- One half of the flexible coupling between a 0.75 kW motor and a vacuum pump. Both halves should be the same part.
- Each shaft is 19 mm with a 6 mm key standing to 12 mm from the axis.
- The pump shaft ends 17 mm beyond the face that the hub rests on. A 22 mm washer on the shaft's end clamps the hub there.
- The motor shaft offers no end clamp, so the hub must also hold itself.
- Between the hubs, 18 mm apart, sits a bought rubber spider: a ring of 27 mm inside and 37 mm outside, with eight pads reaching 55 mm diameter, each 22.5° wide.
- Torque 5 Nm running, 15 Nm at starting; 1,425 rpm.
- Cooling air around it; 2,000 a year.

The spider's eight pads take up half the circle. The other half is shared by eight jaws, four on each hub and each 22.5° wide, so there is no play.

Turned 6061-T6 bar, 55 mm in diameter, is light and quick to machine; the jaws are then milled and the keyway cut. The jaws start at 19 mm radius, just outside the spider's ring. They are 16 mm long in the 18 mm gap, so they never touch the opposite hub. Starting torque puts about 160 N on each, and 160 × 9 / 117 = 12 MPa at its root.

The body is 18 mm long. That is 1 mm more than the pump shaft's end, so the washer presses on the hub and not on the shaft.

For the motor side, an M5 set screw halfway along the body bears on the key. The pump-side hub has it too, which keeps the two identical.

CAD program (build123d, mm):

```python
"""Coupling hub."""

from math import cos, hypot, radians, sin
from build123d import *

CUT = Mode.SUBTRACT
END_D = 19
HUB_D = 55
HUB_L = 18
JAW_R = 19
JAW_L = 16
JAWS = 4
KEY_W, KEYWAY_W, KEY_FLOOR, KEY_ROOF = 6, 6.05, 6, 12.3  # DIN 6885, D10 in the hubs


def polar(r, angle, centre=(0, 0)):
    return centre[0] + r * cos(radians(angle)), centre[1] + r * sin(radians(angle))


def corners(width, height, centre=(0, 0)):
    return [(centre[0] + i * width / 2, centre[1] + j * height / 2) for i, j in ((1, 1), (-1, 1), (-1, -1), (1, -1))]


def sector(inner, outer, middle, half):
    return [polar(inner, middle - half), polar(outer, middle - half), (*polar(outer, middle + half), outer), polar(inner, middle + half), (*polar(inner, middle - half), -inner)]


def profile(outline, plane=Plane.XY):
    with BuildSketch(plane) as sketch:
        with BuildLine():
            for a, b in zip(outline, [*outline[1:], outline[0]]):
                if len(b) == 3:
                    RadiusArc(a[:2], b[:2], -b[2])
                elif hypot(b[0] - a[0], b[1] - a[1]) > 1e-6:
                    Line(a[:2], b)
        make_face()
    return sketch.sketch


def prism(outline, z0, z1, taper=0):
    """An outline extruded from z0 to z1, narrowing by its draft."""
    with BuildPart() as part:
        extrude(profile(outline, Plane.XY.offset(z0)), z1 - z0, dir=(0, 0, 1))
        if taper:
            draft(part.faces().filter_by(Axis.Z, reverse=True), Plane.XY.offset(z0), taper if z1 > z0 else -taper)
    return part.part


def rod(d, z0, z1, places=((0, 0),), mode=Mode.ADD, on=Location()):
    with Locations(*[on * Pos(x, y, (z0 + z1) / 2) for x, y in places]):
        Cylinder(d / 2, abs(z1 - z0), mode=mode)


def hole(d, z0, z1, places=((0, 0),), on=Location()):
    rod(d, z0, z1, places, CUT, on)


def keyed_bore(length, play=0):
    hole(END_D + play, 0, length)
    add(prism(corners(KEY_ROOF, KEYWAY_W + play, (KEY_ROOF / 2, 0)), 0, length), mode=CUT)


SET_SCREW_PAD = Location((KEY_FLOOR + KEY_W, 0, HUB_L / 2), (0, 90, 0))
JAW_ANGLES, JAW_HALF = [(k + 0.25) * 360 / JAWS for k in range(JAWS)], 45 / JAWS

with BuildPart() as hub:
    rod(HUB_D, 0, HUB_L)
    add([prism(sector(JAW_R, HUB_D / 2, a, JAW_HALF), HUB_L, HUB_L + JAW_L) for a in JAW_ANGLES])
    keyed_bore(HUB_L)
    hole(5, 0, HUB_D / 2, on=SET_SCREW_PAD)

result = hub.part
```
